A flat lever, 2 mm thick with a 5.2 mm hole, has to swing freely against a fixed steel upright. This part holds it there. The upright is 1.2 mm thick and has a 3.6 mm hole.

Two loads matter. A roller on the lever pushes with 70 N, along a line 4.75 mm out from the upright's face, and so tries to tip the lever. When the lever is forced against its open stop, about 190 N acts in the lever's own plane.

On the lever's side the roller comes within 10 mm of the pivot's axis. Behind the upright, paper passes 4.5 mm from its back face. The joint must never need adjusting. Dry indoor use; 1,000,000 a year.

The part must clamp the upright hard yet leave the lever loose, which calls for a shouldered rivet. I cold head it in C10C and nickel plate it.

The shoulder is 5 mm in diameter and 2.2 mm long, so the lever keeps 0.2 mm of side play however hard the tail is set. The 3.6 mm tail is riveted behind the upright into a 5.5 mm head, 1 mm high, which leaves 3.5 mm to the paper.

Tipping decides the front head. At 10 mm across, 0.2 mm of play lets the lever lean about 1.1°; a 6 mm head would allow 1.9°. The same load bends the tail by 70 × 4.75 = 333 Nmm, or 73 MPa. The 190 N acts only 1.1 mm from the upright, so it bends the tail less.

The part in FreeCAD (millimetres):

```python
"""Pivot rivet."""

import FreeCAD as App
import Part
from FreeCAD import Vector

BASE_T = 1.2
PIVOT_RIVET = (10, 5, 3.6, 1.5)
PIVOT_SET_D = 5.5
PIVOT_SET_H = 1
SIDE_PLAY = 0.1
LEVER_T = 2


def rivet_body(sizes, shank_length, tail_length):
    """The head above, the shank standing on z = 0, the tail below."""
    head, shank, tail, head_h = sizes
    body = Part.makeCylinder(head / 2, head_h, Vector(0, 0, shank_length))
    top_edge = max(body.Edges, key=lambda e: e.CenterOfMass.z)
    body = body.makeFillet(head_h * 0.7, [top_edge])
    return body.multiFuse([
        Part.makeCylinder(shank / 2, shank_length),
        Part.makeCylinder(tail / 2, tail_length, Vector(0, 0, -tail_length)),
    ])


set_head = Part.makeCylinder(
    PIVOT_SET_D / 2, PIVOT_SET_H, Vector(0, 0, -BASE_T - PIVOT_SET_H)
)
bottom_edge = min(set_head.Edges, key=lambda e: e.CenterOfMass.z)
set_head = set_head.makeFillet(PIVOT_SET_H * 0.7, [bottom_edge])

result = rivet_body(PIVOT_RIVET, LEVER_T + 2 * SIDE_PLAY, BASE_T).fuse(set_head)
result = result.removeSplitter()
Part.show(result)
```
